Two of these links, side by side, form the upper half of the toggle that holds a breaker's contacts shut. Positions are from the upper pin, contacts shut, x toward the load end and z toward the operator.

The knee pin is at x -8.2, z -22.6. Both pins are 6 mm and must move with the links. They turn in a cradle above and a lower link below, each 3.04 mm thick and centred between the pair. Spring coils pass outside, 4.75 mm from the middle plane. The pair carries up to about 1200 N along z and 500 N along x.

A fixed 6 mm stop pin stands at x -23.25, z 1.5. It must keep the knee from going further toward the line end. In a trip the cradle lifts the upper pin through 16° about x -27, z -15. The stop pin must then force the links round by 36.5°, so that the toggle folds. Seen from the link, it ends at x -17.7, z 6.4.

Each panelboard has four, so 16,000 a year.

Between the cradle and the springs there is 3.2 mm for each link. Sheet of 2.66 mm fits, with 0.1 mm inside and almost 0.5 mm outside. The load on each is √(1200² + 500²) / 2 = 650 N, which presses on a 6 mm pin hole with 650 / (6 × 2.66) = 41 MPa. Plain DC01 steel bears that without hardening, so the link is a flat stamping.

The two holes are 24 mm apart and reamed 0.02 mm under the pins. The pins are pressed into both links, and the pair turns as one.

A tail reaches about 23 mm toward the line end and lies under the stop pin, which holds the knee in place while the contacts are shut. Its upper edge is a straight ramp, 48° from upright. When the cradle rises in a trip, this ramp runs up the pin and kicks the knee across.

The profile has no left or right hand, so one die serves both sides.

The part in build123d (millimetres):

```python
"""Large upper link. Drawn as with the contacts shut. Its tail rests under the stop pin; in a trip its ramp runs up the pin, which kicks the knee out and keeps it out."""

from math import atan2, cos, degrees, dist, radians, sin
from types import SimpleNamespace as Sizes
from build123d import *

INCH = 25.4
MODULE = 1.375 * INCH
SIDES = (-1, 1)
DECK_T = 9.53
LINER_T = 0.25
CRADLE_PIVOT = (-18, 22)
LINK_PIVOT = (0, 32)
STOP_PIN = (-15.5, 33)
TRIP_BAR = (25, 18)
UPPER_LINK = 16
EYE = 4.2
BRIDGE = 35
LEVER_T = 3.5
LINK_SWING = 20
LINK_KICK = 36.5
CRADLE_TURN = 16
SPRING_TILT = 9.5
RECOCKED = 16
THROW = 16.5
CAM_W = 2.6
PLAY = 0.1
TIGHT = 0.02
FACE_D = 267  # the breakers' faces stand just proud of their covers
LUG_TIER = 31.75


def polar(origin, length, angle):
    """The point at this distance from origin, leaning from upright toward the load end."""
    return origin[0] + length * sin(radians(angle)), origin[1] + length * cos(radians(angle))


def lean(origin, point):
    return degrees(atan2(point[0] - origin[0], point[1] - origin[1]))


def swung(point, origin, angle):
    return polar(origin, dist(origin, point), lean(origin, point) + angle)


KNEE_ON = polar(LINK_PIVOT, -UPPER_LINK, LINK_SWING)
KICKED = swung(swung(STOP_PIN, CRADLE_PIVOT, CRADLE_TURN), LINK_PIVOT, LINK_KICK - CRADLE_TURN)  # the stop pin, seen from a tripped upper link


class Frame(Sizes):
    """One size of three-pole breaker: X from line to load end with 0 at the handle, Z from its back."""

    def __init__(self, **sizes):
        super().__init__(**sizes)
        self.poles = (self.pitch, 0, -self.pitch)
        self.walls = [s * self.pitch / 2 for s in SIDES]
        self.parting = self.axis + TRIP_BAR[1] * self.k
        self.strap_top, self.load_top = self.floor + self.strap_t, self.floor + self.load_t
        self.lever_top = self.parting + (LEVER_T * self.k if self.sensor else 0)
        self.reset = RECOCKED if self.sensor else THROW
        self.inside = self.pitch + self.chamber
        self.cams = [s * (self.cheek + self.sheet + 0.2 + CAM_W * self.k / 2) for s in SIDES]
        self.trip_seat = ((TRIP_BAR[0] + self.trip_arm) * self.k, 1.9 * self.k - self.inside)
        self.back = FACE_D - self.depth
        self.deck = self.back - LINER_T - DECK_T
        self.spring_reach = BRIDGE - (self.main_spring[0] / 2 * sin(radians(SPRING_TILT)) + PLAY) / self.k

    def point(self, p, y=0):
        return p[0] * self.k, y, self.axis + p[1] * self.k

    def scaled(self, origin, *points):
        return [((x - origin[0]) * self.k, (z - origin[1]) * self.k) for x, z in points]


LARGE = Frame(
    name="Large", amps=800, k=1.5, pitch=2 * MODULE, width=209, depth=140, ends=(-205, 201), cavity=(-124, 123), chamber=30, pocket=28.5,
    wall=5, floor=13, axis=51, shield=46, handle_w=52, bosses=[(-76, 35), (47, 45), (140, 35)], boss=12.5, case_screw=(4.8, 25), screw_seat=12,
    mount=186, mount_screw=(6, 100), sheet=2.66, yoke_t=3.04, link=3.04, pin=6, cheek=20.5, housing=17.5, frame_screw=(5, 10),
    pins=dict(frame=45, yoke=55, knee=40, link=8, arm=35), trunnion=10, anchor=-10, peg=10.5, wipe=2.1,
    main_spring=(15.3, 2.8), spring_y=12.4, contact_spring=(16, 3, 21), trip_spring=(5, 0.5, 14), trip_arm=10,
    terminal=-178, bolt=12, bolt_length=35, block=(38.1, 44.45), strap_t=12.7, load_t=12.7, line_w=44.45, load_w=44.45, shunt=(34, 10, 2), loop=(46, 51), weld=57,
    contact=-66, tip=(20, 24, 3), arm_t=25, fingers=(0,), lug_x=148, lug=(2 * LUG_TIER, 54, 88), bore=22, wire_screw=20, lug_bolt=(10, 35),
    chute=26.5, chute_end=-58, chute_top=106, plate_t=2.66, plate_z=30.5, plate_pitch=5.5, notch=-84,
    sensor=Sizes(x=92, bar=44.45, stack=26, limb=7.5, window=32, coil=16, leads=(140, 110, 105)), partition=(57.8, 61.2),
    levers=[(78, 0), (66, -32), (78, -58)], bail=26.6, kick=35, button_d=7, board_rests=[(83, 14.5), (114, -18)])
CUT = Mode.SUBTRACT


def outline(points, radius=0, sharp=()):
    """A polygon whose corners are rounded, but for those in sharp."""
    area = sum(a[0] * b[1] - b[0] * a[1] for a, b in zip(points, [*points[1:], points[0]]))
    with BuildSketch() as sketch:
        Polygon(*(points if area > 0 else points[::-1]), align=None)
        if radius:
            fillet(corners(sketch, sharp), radius)
    return sketch.sketch


def corners(sketch, but=()):
    """The vertices at which a sketch's edges meet at an angle."""
    ends = [(edge @ end, edge % end) for edge in sketch.edges() for end in (0, 1)]
    found = []
    for vertex in sketch.vertices():
        a, b = (way for point, way in ends if (point - Vector(vertex)).length < 0.001)
        if a.cross(b).length > 0.01 and all(dist((vertex.X, vertex.Y), point) > 0.001 for point in but):
            found.append(vertex)
    return found


def cross_holes(points, diameter, length):
    """Holes along Y through (x, z)."""
    with Locations(*((x, 0, z) for x, z in points)):
        Cylinder(diameter / 2, length, rotation=(90, 0, 0), mode=CUT)


f = LARGE

slope = lean(STOP_PIN, KICKED)
foot, crest = (polar(polar(pin, beyond, slope), f.pin / 2 / f.k, slope + 90) for pin, beyond in ((STOP_PIN, -2.5), (KICKED, 2)))
(knee,) = f.scaled(LINK_PIVOT, KNEE_ON)
with BuildPart() as link:
    with BuildSketch(Plane.XZ) as profile:
        SlotCenterPoint((knee[0] / 2, knee[1] / 2), knee, 2 * EYE * f.k)
        add(outline(f.scaled(LINK_PIVOT, polar(LINK_PIVOT, EYE - 1, 0), crest, foot, polar(foot, 3, slope + 90), (-3, 23.5))))
        fillet(corners(profile), f.k)
    extrude(amount=f.sheet / 2, both=True)
    cross_holes([(0, 0), knee], f.pin - TIGHT, f.sheet)

result = link.part
```
